Cables run through the middle of a robot joint whose motor shaft spins round them at 3,030 rpm. This tube shields them, and carries the output's slow rotation to an encoder at the rear. Datum: its front end; mm, rearward.

- Front: fits on a flange neck 16.04 across and 6.8 long, with a 14 bore.
- A lip seal for an 18 shaft, mounted in the spinning shaft, runs on it from 0.5 to 3.5.
- The shaft's bore round it is 22.8, and 21 from 31 to 54.
- An encoder hub with a 17 bore slides on between 60 and 70 and is fixed there.
- A ball bearing with a 17 bore, 4 wide, slides on at 70.3.
- It is fitted from the front, rear end first, through the seal.
- Passage at least 12 for cables.
- Drag up to 0.06 N m; the encoder resolves 4.8e-5 rad.
- Grease at the front, dry behind. 1,500 a year.

The seal sets the material. Its lip rubs at about 18 mm × π × 50 rev/s = 2.8 m/s, so the 18 mm front land is hardened and ground, which C45 allows. The rest is blackened against rust.

Behind the land a 3.5 mm long cone drops to a 16 mm waist. During fitting this cone spreads the lip gently. The waist keeps 2.5 mm of air to the spinning bore and leaves a 1 mm wall round the 14 mm passage. Drag twists its 44 mm by 1.2e-5 rad, a quarter of what the encoder resolves.

The rear end is 16.98 mm, so hub and bearing slide on. The front is bored to 16 mm for a press fit on the neck.

I turn it from drawn tube, supported by the tailstock because it is 75.6 mm long and thin.

The model, in FreeCAD:

```python
"""Output tube. +z runs rearward; the front end, the brief's datum, lies at z = -5.8."""

import FreeCAD as App
import Part
from FreeCAD import Vector

BORE_D = 14
SLIDE = 0.02
LEAD_IN, EDGE = 0.4, 0.2  # chamfers; the front bore's extra depth past the neck
SPLINE_FACE = -8
FLANGE_PILOT = 2.2
NECK_D = 16
NECK_END = 1
TUBE_D, TUBE_FRONT, TUBE_END = 18, SPLINE_FACE + FLANGE_PILOT, 69.8
TUBE_WAIST_D, TUBE_WAIST, TUBE_CONE = 16, (6, 50), 3.5
TAIL_D = 17
TUBE_OUTSIDE = [(TUBE_D, TUBE_FRONT), (TUBE_D, TUBE_WAIST[0] - TUBE_CONE), (TUBE_WAIST_D, TUBE_WAIST[0]),
                (TUBE_WAIST_D, TUBE_WAIST[1]), (TAIL_D - SLIDE, TUBE_WAIST[1] + TUBE_CONE), (TAIL_D - SLIDE, TUBE_END, LEAD_IN)]
TUBE_INSIDE = [(NECK_D, TUBE_FRONT, LEAD_IN), (NECK_D, NECK_END + EDGE), (BORE_D, NECK_END + EDGE), (BORE_D, TUBE_END, LEAD_IN)]


def chamfered(corners):
    """A closed half section as points in the XZ plane, with its chamfers cut."""
    points, result = [Vector(c[0] / 2, 0, c[1]) for c in corners], []
    for k, corner in enumerate(corners):
        here = points[k]
        if len(corner) == 2:
            result.append(here)
            continue
        for other in (points[k - 1], points[(k + 1) % len(points)]):
            share = corner[2] / here.distanceToPoint(other)
            result.append(here + (other - here) * share)
    return result


def half_section(outside, inside):
    points = chamfered([*outside, *reversed(inside)])
    return Part.Face(Part.makePolygon(points + points[:1]))


result = half_section(TUBE_OUTSIDE, TUBE_INSIDE).revolve(Vector(0, 0, 0), Vector(0, 0, 1), 360)
Part.show(result)
```
